Frame bracket for a door closer arm; the arm's last pivot sits in it.

- Datum: the frame face. Two M5 or M6 screws hold the bracket, at 38 to 45 mm centres on a line square to the pivot pin.
- The pin is parallel to the frame face. Its journal is 7.8 mm thick and 15.1 mm long between shoulders. One end has an 8.1 mm knurl under an 11 mm head, the other a tenon that enters freely, swells to fill a 5.5 mm hole when riveted, and is headed over to 10 mm.
- An eye turns on the pin, 14.8 mm long with its bushes and 7 mm in outer radius. Its clip, 11 mm wide along the pin and 7 mm thick, reaches 21.5 mm from the pin's axis. A cross rivet, 16 mm from that axis and 11.8 mm long over its heads, holds the end of a 7.1 mm rod, flattened to 3 mm, in the clip.
- The rod swings from square to the frame down to about 30° from it, and tilts up to 6° along the pin, on the cross rivet; the eye itself does not tilt.
- Load: 400 N at the pin, square to the frame, in or out.
- 200,000 a year, indoors, black.

A channel holds the pin at both ends, so each wall takes only 200 N. On the 5.5 mm hole in 1.5 mm steel that is 24 MPa. DC01 strip bends cleanly, and a progressive die makes the piece complete.

The walls are 15.1 mm apart inside, the journal's length, so riveting clamps the far wall and leaves the eye free. One hole is 8 mm, for the knurl to bite and the journal to pass. The other is 5.5 mm, for the tenon. The pin sits 11 mm above the frame, which leaves 2.5 mm between eye and base.

The base is 60 mm long. Two slots, 6.6 mm wide, take either screw at 30 to 48 mm centres. The walls slope from 60 mm long at the base to 31 mm at the top, 18 mm up, with rounded corners and two oval holes beside the pin. The rod can swing until it meets the base's end, about 11° past parallel without screw heads.

CAD program (FreeCAD, mm):

```python
"""Shoe."""

import FreeCAD as App
import Part
from FreeCAD import Vector

SHOE_TENON_D = 5.5
SEAT_D = 8
FLANGE_T = 1.9
END_PLAY = 0.3
CLIP_W = 11
SHOE_L, SHOE_TOP, SHOE_H, SHOE_LIP = 60, 31, 18, 4.5
SHOE_T, SHOE_R, SHOE_CORNER_R = 1.5, 1, 1.5
PIN_Z = 11
OVAL_X, OVAL_L, OVAL_W = 12.5, 8.5, 6.5
SLOT_FROM, SLOT_TO, SLOT_W = 30, 48, 6.6  # centres of the two M5 or M6 frame screws
JOURNAL = CLIP_W + 2 * FLANGE_T + END_PLAY
SHOE_W = JOURNAL + 2 * SHOE_T


def rounded_box(width, radius):
    """Box along X with its two long bottom edges rounded."""
    box = Part.makeBox(SHOE_L, width, SHOE_H, Vector(-SHOE_L / 2, -width / 2, 0))
    edges = [
        e for e in box.Edges
        if abs(e.CenterOfMass.x) < 0.01 and e.CenterOfMass.z < 0.01
    ]
    return box.makeFillet(radius, edges)


def slot(length, width, height):
    """Upright slot along X, centred on the origin; length is overall."""
    r = width / 2
    x = length / 2 - r
    outline = Part.Wire([
        Part.LineSegment(Vector(-x, -r, 0), Vector(x, -r, 0)).toShape(),
        Part.Arc(Vector(x, -r, 0), Vector(x + r, 0, 0), Vector(x, r, 0)).toShape(),
        Part.LineSegment(Vector(x, r, 0), Vector(-x, r, 0)).toShape(),
        Part.Arc(Vector(-x, r, 0), Vector(-x - r, 0, 0), Vector(-x, -r, 0)).toShape(),
    ])
    return Part.Face(outline).extrude(Vector(0, 0, height))


channel = rounded_box(SHOE_W, SHOE_R + SHOE_T)
inside = rounded_box(JOURNAL, SHOE_R).translated(Vector(0, 0, SHOE_T))

profile = [
    (-SHOE_L / 2, 0),
    (SHOE_L / 2, 0),
    (SHOE_L / 2, SHOE_LIP),
    (SHOE_TOP / 2, SHOE_H),
    (-SHOE_TOP / 2, SHOE_H),
    (-SHOE_L / 2, SHOE_LIP),
]
points = [Vector(x, SHOE_W, z) for x, z in profile]
wall = Part.Face(Part.makePolygon(points + points[:1])).extrude(Vector(0, -2 * SHOE_W, 0))
corners = [
    e for e in wall.Edges
    if abs(e.CenterOfMass.y) < 0.01 and e.CenterOfMass.z > 0.01
]
wall = wall.makeFillet(SHOE_CORNER_R, corners)

oval = slot(OVAL_L, OVAL_W, 2 * SHOE_W).rotated(Vector(0, 0, 0), Vector(1, 0, 0), 90)
wall_holes = [oval.translated(Vector(x, SHOE_W, PIN_Z)) for x in (-OVAL_X, OVAL_X)]
wall_holes.append(
    Part.makeCylinder(SHOE_TENON_D / 2, 2 * SHOE_W, Vector(0, SHOE_W, PIN_Z), Vector(0, -1, 0))
)
seat = Part.makeCylinder(SEAT_D / 2, SHOE_W, Vector(0, 0, PIN_Z), Vector(0, -1, 0))

screw_slot = slot((SLOT_TO - SLOT_FROM) / 2 + SLOT_W, SLOT_W, SHOE_T)
screw_slots = [
    screw_slot.translated(Vector(x, 0, 0))
    for x in (-(SLOT_FROM + SLOT_TO) / 4, (SLOT_FROM + SLOT_TO) / 4)
]

shoe = channel.cut(inside).common(wall)
for tool in wall_holes + [seat] + screw_slots:
    shoe = shoe.cut(tool)

result = shoe
Part.show(result)
```
